We need feet for a robot's control box, so that it can stand on a bench before it is hung on its pedestal and during repairs. The box weighs 15 kg and stands on two of them, one near each side.

Measure from the box's back wall, forwards, and from the underside of its floor, downwards. The floor is 1.5 mm sheet with two 5.5 mm holes for each foot, 40 and 140 mm from the back wall. M5 x 10 screws come through them from inside. The box is 190 mm deep and its door reaches 212 mm. A column stands 35 mm behind the back wall once the box is hung, so stay clear of it.

Cable glands reach 25 mm below the floor, and their cables, up to 8 mm thick, need another 40 mm to turn. The two plugs beside them are pulled out first. Dry indoor use. 200 a year.

The cables settle the height: 25 + 40 = 65 mm, so the foot is 72 mm tall. One flat piece can form both legs and the bridge between them, so I laser cut it from 15 mm 5052 plate. No mould or welding is needed at 200 a year.

The M5 threads go into the plate's top edge, 40 and 140 mm from the back wall. A 15 mm plate leaves 5 mm of metal on each side of the thread. The threads are 10 mm deep, and the bridge is 22 mm deep, so the drilled holes stay inside it.

The toes spread from 20 mm behind the back wall to 200 mm in front of it. That supports nearly the full depth of the box and leaves 15 mm to the column. The outline's corners are rounded to 5 mm, and the piece is tumbled to break the cut edges.

The part in build123d (millimetres):

```python
"""Box foot."""

from collections import namedtuple
from math import hypot
from build123d import *

FOOT_THICK = 15
FOOT_SCREWS = (40, 140)
METRIC = {2.5: (0.45, 2.9, 4.5, 2), 3: (0.5, 3.4, 5.5, 2.5), 4: (0.7, 4.5, 7, 3), 5: (0.8, 5.5, 8.5, 4), 6: (1, 6.6, 10, 5), 8: (1.25, 9, 13, 6)}


def corners(points):
    """The outline with its corners broken where a point has a third number."""
    out = []
    for before, point, after in zip(points[-1:] + points[:-1], points, points[1:] + points[:1]):
        for other in (before, after) if len(point) > 2 else ():
            share = point[2] / hypot(other[0] - point[0], other[1] - point[1])
            out.append((point[0] + (other[0] - point[0]) * share, point[1] + (other[1] - point[1]) * share))
        if len(point) == 2:
            out.append(point)
    return out


def outline(points, plane=Plane.XZ):
    points = corners(points)
    if sum(a[0] * b[1] - a[1] * b[0] for a, b in zip(points, points[1:] + points[:1])) < 0:
        points.reverse()
    with BuildSketch(plane) as sketch:
        Polygon(*points, align=None)
    return sketch.sketch


def facing(point, way):
    """A seat at the point, with its z along the way."""
    return Plane(origin=point, z_dir=way).location


Holes = namedtuple("Holes", "seats d depth thread pitch thread_depth sink ream through", defaults=(0, 0, 0, 0, False, False))


def tapped(seats, m, depth, through=False, pitch=None):
    pitch = pitch or METRIC[m][0]
    return Holes(seats, round(m - pitch + 0.01, 1), depth if through else depth + 3 * pitch, m, pitch, depth, through=through)


def drill(sets):
    for h in sets:
        r, deep = h.d / 2, -h.depth
        if h.thread:
            side = [(h.thread / 2, 0.5), (h.thread / 2, -h.thread_depth)] + ([] if h.through else [(r, -h.thread_depth), (r, deep)])
        elif h.sink:
            side = [(h.sink / 2 + 0.5, 0.5), (r, r - h.sink / 2), (r, deep)]
        elif h.ream and not h.through:
            r, deep = r - 0.1, deep - 0.5
            side = [(h.d / 2, 0.5), (h.d / 2, -h.depth), (r, -h.depth), (r, deep)]
        else:
            side = [(r, 0.5), (r, deep)]
        tool = revolve(outline([(0, 0.5), *side, (0, deep - 0.6 * r * (not h.through and bool(h.thread or h.ream)))]), Axis.Z, mode=Mode.PRIVATE)
        with Locations(*h.seats):
            add(tool, mode=Mode.SUBTRACT)


FOOT_HOLES = [tapped([facing((z, 0, FOOT_THICK / 2), (0, 1, 0)) for z in FOOT_SCREWS], 5, 10)]

with BuildPart() as piece:
    with BuildSketch() as sketch:
        Polygon((20, 0), (5, -52), (-20, -58), (-20, -72), (24, -72), (42, -22), (138, -22), (156, -72), (200, -72), (200, -58), (175, -52), (160, 0), align=None)
        fillet(sketch.vertices(), 5)
    extrude(amount=FOOT_THICK)
    drill(FOOT_HOLES)

result = piece.part
```
